- Bridges the moving seam of a robot joint, so that a rubber band can seal it without rubbing on metal.
- Datum: the joint's coupling face, z towards the housing.
- Turning side: a flange rim 113 mm across, from z = 0 to 4.5.
- Fixed side: a land 113 mm across, from z = 9 to a shoulder at 10.8.
- Between them: screw heads reaching 108 mm across. The part goes on after they are tightened, with the arm already assembled.
- The rubber band lies outside and presses inward. Room for this part: up to 116 mm across.
- Motion: 175° each way at 150°/s, dry.
- The joint warms by up to 30 K over the bench.
- 6,000 a year.

The seam slides dry at about 2.6 rad/s × 0.0565 m = 0.15 m/s under a light squeeze, which suits PTFE: low friction, no grease.

The arm is already joined when this part goes on, so it can't be a closed ring. I cut it as a strip from 1.2 mm sheet and spring it round the joint. It needs no lathe and wastes little material.

It is 10.6 mm wide. That covers the whole flange rim and 1.6 mm of the land, and leaves 0.2 mm before the shoulder, so it never jams. At 1.2 mm thick it is 115.4 mm across and stiff enough to span the 4.5 mm over the screws.

The ends stay 1.5° apart, which is 1.5 mm. PTFE grows more than aluminium, by about 0.04 mm per kelvin round this length. From 25 °C up, the gap therefore closes at some 37 K, beyond the 30 K expected, and is almost shut when the joint is warm.

Between about 18 and 25 °C PTFE also swells by 1 to 1.8% in volume. That is 0.3 to 0.6% in length, or 1.2 to 2.1 mm here, and could shut the gap of a strip cut on a cooler bench. The strip must therefore be cut to length at 25 °C. On a cooler joint its gap then stands wider, under the band.

CAD program (CadQuery, mm):

```python
"""Large sliding ring.

The origin is where the joint's axis meets that of its side port, 73.5 mm above the coupling face; z points the same way as in the brief.
"""

import cadquery as cq

SHOULDER_OFFSET = 140.5  # J1 to the upper arm
end = -64.5  # its output end
port = 67  # face of the side port
reach = SHOULDER_OFFSET  # to the axis of the next module
flange_r = 56.5  # also the land on the housing
sliding_t = 1.2  # sliding ring
SEAM_LAP, SEAM_PLAY, RING_ARC = 1.8, 0.2, 358.5  # the sliding ring laps a land on the housing; its gap closes as the joint warms

mate = port - reach  # coupling face of the output flange
seam = end + SEAM_LAP - SEAM_PLAY

# split, to be sprung over the tightened screws; the band presses it on flange and housing
result = (
    cq.Workplane("XZ")
    .moveTo(flange_r, mate)
    .rect(sliding_t, seam - mate, centered=False)
    .revolve(RING_ARC, (0, 0, 0), (0, 1, 0))
)
```
